Two of these, one above and one below, must hold a heater pack in its plastic duct, keep its 170 °C metal off the duct and enclose its two live bus bars; at 20,000 heaters a year that makes 40,000. From the pack's centre, the four tubes, 6 x 20 mm and 90 mm long from front to back, stand 22.9 mm apart, with fins 84 mm deep and 92.6 mm wide overall; the duct's seat is a recess 99.3 x 89.5 mm and 2 mm deep, its floor 14.5 mm below the centre. Each bus bar, 71.5 x 6 x 0.6 mm, stands upright 52 mm in front and 6.3 mm above or below the centre, the upper one 1.65 mm to the right and the lower one as far to the left, with its lead leaving forward at the pack's middle; a metal tongue 1 mm thick passes forward 46 mm to the right, from 3 mm above the centre to 10 mm below, then turns inward 56.5 mm in front, to 35 mm from the middle, and a stud beside it limits anything in front to 40 mm either side.

Hot tubes, live bars and a plastic duct have to be kept apart, above and below the pack. I mould a frame in PPS-GF40, which stays stiff at 170 °C.

The frame is 99.2 x 89.4 mm and 14.5 mm high, with walls a little over 2 mm. Notches 10.1 mm deep take half of each tube, so two frames close on the pack at its mid-plane. The tongue needs 3.3 mm of notch above and 10.3 mm below. I cut one depth on each side, and the same part then fits both places when turned over: one mould instead of two.

In front, a hood with 1.5 mm walls boxes in the bus bar. It is 12 mm high, 2.5 mm less than the frame, and so passes over the duct's 2 mm rim. Two ribs inside have tapered slots, 1.4 mm wide at the mouth, that guide the bar in and hold it upright. A small notch lets the lead out.

The part in CadQuery (millimetres):

```python
"""Carrier. One of two like frames that close on the tube ends and keep the heat off the duct; their hoods box in the bus bars"""

import cadquery as cq

DRAFT = 0.6
BLEND = 0.5
PLAY = 0.15
BODY = 126
HALF = BODY / 2
RIB = 1.5
TUBES = 4
TUBE_W = 6
TUBE_H = 20
CHIPS = 3
CHIP_L = 28
ELECTRODE_H = 15.6
TAG_W = 3
FIN_H = 8
PLATE_T = 0.5
BOND = 0.1
BUS_L = 71.5
BUS_W = 6
BUS_T = 0.6
F_BUS = 52
SENSOR_T = 1
Z_PACK, CARRIER_W, CARRIER_L, CARRIER_H, CARRIER_WALL = 81, 99.2, 89.4, 14.5, 2.4
HOOD_W, HOOD_H, HOOD_WALL, F_HOOD, LEAD_SLOT = 78.6, 12, 1.5, 55.2, 2.4
PACK_L, TUBE_PITCH, BUS_RISE = CHIPS * CHIP_L, TUBE_W + 2 * FIN_H + PLATE_T + 4 * BOND, (ELECTRODE_H - TAG_W) / 2
PACK_W = TUBES * TUBE_PITCH + PLATE_T
TUBE_XS, SENSOR_X = [(k - (TUBES - 1) / 2) * TUBE_PITCH for k in range(TUBES)], PACK_W / 2 - PLATE_T
LIMITER_AT = (41.5, 77.5)
NOSE_D = 13
NOSE_DROP = Z_PACK - LIMITER_AT[1]


def bars(z, width, low, high, *xs):
    """Rectangles at height z, from low to high in y, centred on each x."""
    return cq.Workplane("XY", origin=(0, 0, z)).pushPoints([(x, (low + high) / 2) for x in xs]).rect(width, high - low)


def carrier_notches(body):
    """Cuts the notches for the tubes, the sensor plate's tongue and the lead."""
    tongue_x, half = SENSOR_X + SENSOR_T / 2, CARRIER_L / 2
    notches = [(x, TUBE_W + 2 * PLAY, TUBE_H / 2 + BOND, -HALF, half + 1) for x in TUBE_XS]
    notches += [(side * tongue_x, SENSOR_T + 4 * PLAY, NOSE_D / 2 - side * NOSE_DROP + 2 * PLAY, PACK_L / 2, HALF) for side in (-1, 1)]
    for x, width, depth, start, end in notches + [(0, LEAD_SLOT, BUS_RISE + LEAD_SLOT / 2, F_BUS, HALF)]:
        notch = (
            cq.Workplane("XZ", origin=(0, -start, 0))
            .polyline([(x - width / 2 - PLAY, 0), (x + width / 2 + PLAY, 0), (x + width / 2, depth), (x - width / 2, depth)])
            .close()
            .extrude(end - start)
        )
        body = body.cut(notch)
    return body


frame = cq.Sketch().rect(CARRIER_W, CARRIER_L).vertices().fillet(1)
carrier = cq.Workplane("XY").placeSketch(frame).extrude(CARRIER_H, taper=DRAFT)

hood = bars(0, HOOD_W, -F_HOOD, -PACK_L / 2, 0).extrude(HOOD_H, taper=DRAFT).faces(">Z").edges().fillet(BLEND)
carrier = carrier.union(hood)

# The opening runs 1 past the underside
opening = (
    cq.Workplane("XY", origin=(0, 0, CARRIER_H))
    .rect(CARRIER_W - 2 * (CARRIER_WALL - PLAY), CARRIER_L - 2 * (CARRIER_WALL - PLAY))
    .extrude(-(CARRIER_H + 1), taper=DRAFT)
)
carrier = carrier.cut(opening)

hollow = bars(0, HOOD_W - 2 * HOOD_WALL, HOOD_WALL - F_HOOD, -CARRIER_L / 2, 0).extrude(HOOD_H - HOOD_WALL, taper=DRAFT)
carrier = carrier.cut(hollow)

# Two slotted ribs hold the bar
ribs = bars(HOOD_H - HOOD_WALL, RIB, 1 - F_HOOD, 1 - CARRIER_L / 2, -TUBE_PITCH, TUBE_PITCH).extrude(
    BUS_RISE - (HOOD_H - HOOD_WALL), taper=DRAFT
)
slot = (
    cq.Workplane("XY", origin=(0, -F_BUS - BUS_T / 2, BUS_RISE))
    .rect(BUS_L, BUS_T + 0.8)
    .extrude(BUS_W / 2 + 2 * PLAY, taper=3)
)
carrier = carrier.union(ribs).cut(slot)

result = carrier_notches(carrier)
```
